At each rear corner of a driverless forklift, a safety scanner watches the floor area from under the body. You're designing the tray it stands on.

Take the scanner's centre as datum. Its base is 104 × 102 with R36 corners, and it has two M5 threads, 14 deep, facing down at 30 to either side of the centre. With its hood it is 97 high and weighs 0.8 kg. The tray reaches inward to an upright levelling flange, 144 wide, whose face is 84 from the datum and whose lower edge is 35 above the floor. The body's skirt is 160 above the floor, and 25 must stay free below everything.

The beam is used out to 4 m, so the scanner mustn't nod when the truck shakes or someone treads on it; allow 1 kN. Wet floors, and ankles pass close by. 200 a year.

Stiffness matters here more than strength. The scanner fills the height under the skirt, so a foot can only reach the tray's outer end, 60 beyond the datum and 144 from the flange. With 1 kN there, a 20 mm plate 120 wide turns at the scanner's screws by 1,000 × 84 × (144 − 84 / 2) / (210,000 × 80,000) = 0.0005 rad, or 2 mm at 4 m. An 8 mm plate would turn 16 times as far and move the beam 32 mm there. The stress at 20 mm is only 18 N/mm².

The height works out: 35 below, 20 of tray and 97 of scanner come to 152, under the 160 skirt. The M5 heads hang 5 below the tray and leave 30 to the floor.

Mild steel S235 is enough. The tray is laser-cut, and the two 5.5 holes are drilled. The outer end is rounded at R58, so it follows the scanner and leaves no corner for an ankle. Tumbling breaks the edges; then the tray is welded square to its flange and painted.

The model, in CadQuery:

```python
"""Scanner tray."""

import math
import cadquery as cq

CLEAR = {3: 3.4, 4: 4.5, 5: 5.5, 6: 6.6, 8: 9, 10: 11, 12: 13.5, 16: 17.5, 20: 22, 22: 22.3}  # ISO 273 medium, but 22.3 is for 22 mm panel devices
SILL_Y = 520
SILL_REAR = 1120
SILL_CHAMFER = 110
REAR_SCANNER = (1130, 530)
TRAY_T = 20
MOUNT_T = 8
SCANNER_SCREWS = [(0, -30), (0, 30)]

TRAY_REACH = (sum(REAR_SCANNER) - (SILL_REAR + SILL_Y - SILL_CHAMFER)) / math.sqrt(2)


def make_scanner_tray():
    return (
        cq.Workplane("XY", origin=(MOUNT_T - TRAY_REACH, 0, 0))
        .box(60 - (MOUNT_T - TRAY_REACH), 120, TRAY_T, centered=(False, True, False))
        .edges("|Z and >X")
        .fillet(58)
        .faces(">Z")
        .workplane(origin=(0, 0, TRAY_T))
        .pushPoints(SCANNER_SCREWS)
        .hole(CLEAR[5])
    )


result = make_scanner_tray()
```
